- Covers the air opening in the side of a cooler hood, in front of a 385 mm fan that has its own finger guard.
- Must stop lumps of broken concrete 80 mm across, and leave at least 85 per cent of the opening free for air.
- The opening is 380 mm wide and 505 mm high, with 10 mm corner radii, in flat 3 mm steel sheet.
- The outer face of the hood must stay flush.
- Behind the opening, the fan's nose stops 7 mm short of the sheet's inner face and must not be touched.
- Warm air, rain, concrete dust and vibration.
- 24 a year.

With only 7 mm behind the hood's skin, a woven or bent guard is hard to fit. A flat sheet of 3 mm DC01, welded to the inside, takes up 3 mm of that and nothing outside.

The sheet is 408 × 533 mm, so it laps the opening by 14 mm all round for the weld. Four columns and twelve rows of windows are laser cut in it, each 91 × 37.5 mm. An 80 mm lump can't pass the 37.5 mm side. The bars between them are 5 mm wide, wider than the sheet is thick, so they cut cleanly.

The free area is 48 × 91.25 × 37.5 / (380 × 505) = 85.6 per cent, just enough. Thin bars will bend under a hard hit, and with 4 mm behind the sheet the fan's nose is too near for that. An 80 mm lump weighs 0.64 kg and at 5 m/s brings 8 J. To stop it within 4 mm takes 2000 N, but all fourteen bars together yield at about 600 N, so the grille would be driven against the fan. The hood's designer is therefore asked to set the fan and its core 15 mm further in, and the core's screw holes, hoses and leads with them. Until that is done, a hard hit still reaches the fan.

The nose is then 19 mm away. Through seven rows of windows, 68 mm high, a round lump would bulge 16 mm out behind the sheet before any bar had bent. Through twelve it bulges only 2 mm, which leaves 17 mm for bending. In that the two bars above and below the lump stretch 1.5 mm each at about 3000 N, and take up 9 J. A lump that lands square on a crossing has the whole 19 mm, in which the two bars there stretch 1.9 and 1.4 mm and take up 10 J. The model below doesn't include the fan. A bent piece is cheap to cut again, but has to be ground out of the hood.

The model, in FreeCAD:

```python
"""Grille. x runs along the hood and y up, both from the whole machine's origin, so the sheet lies far from zero; z is its thickness."""

import FreeCAD as App
import Part
from FreeCAD import Vector

SKIN = 3  # hoods and cabinets
GRILLE = (2080, 2460, 1240, 1745)

y0, y1, z0, z1 = GRILLE
wide, high = (y1 - y0 + 5) / 4, (z1 - z0 + 5) / 12  # rows so low that a lump hardly bulges through toward the fan
sheet = Part.makeBox(y1 - y0 + 28, z1 - z0 + 28, SKIN, Vector(y0 - 14, z0 - 14, 0))
openings = [
    Part.makeBox(wide - 5, high - 5, SKIN, Vector(y0 + i * wide, z0 + k * high, 0))
    for i in range(4)
    for k in range(12)
]

result = sheet.cut(openings)
Part.show(result)
```
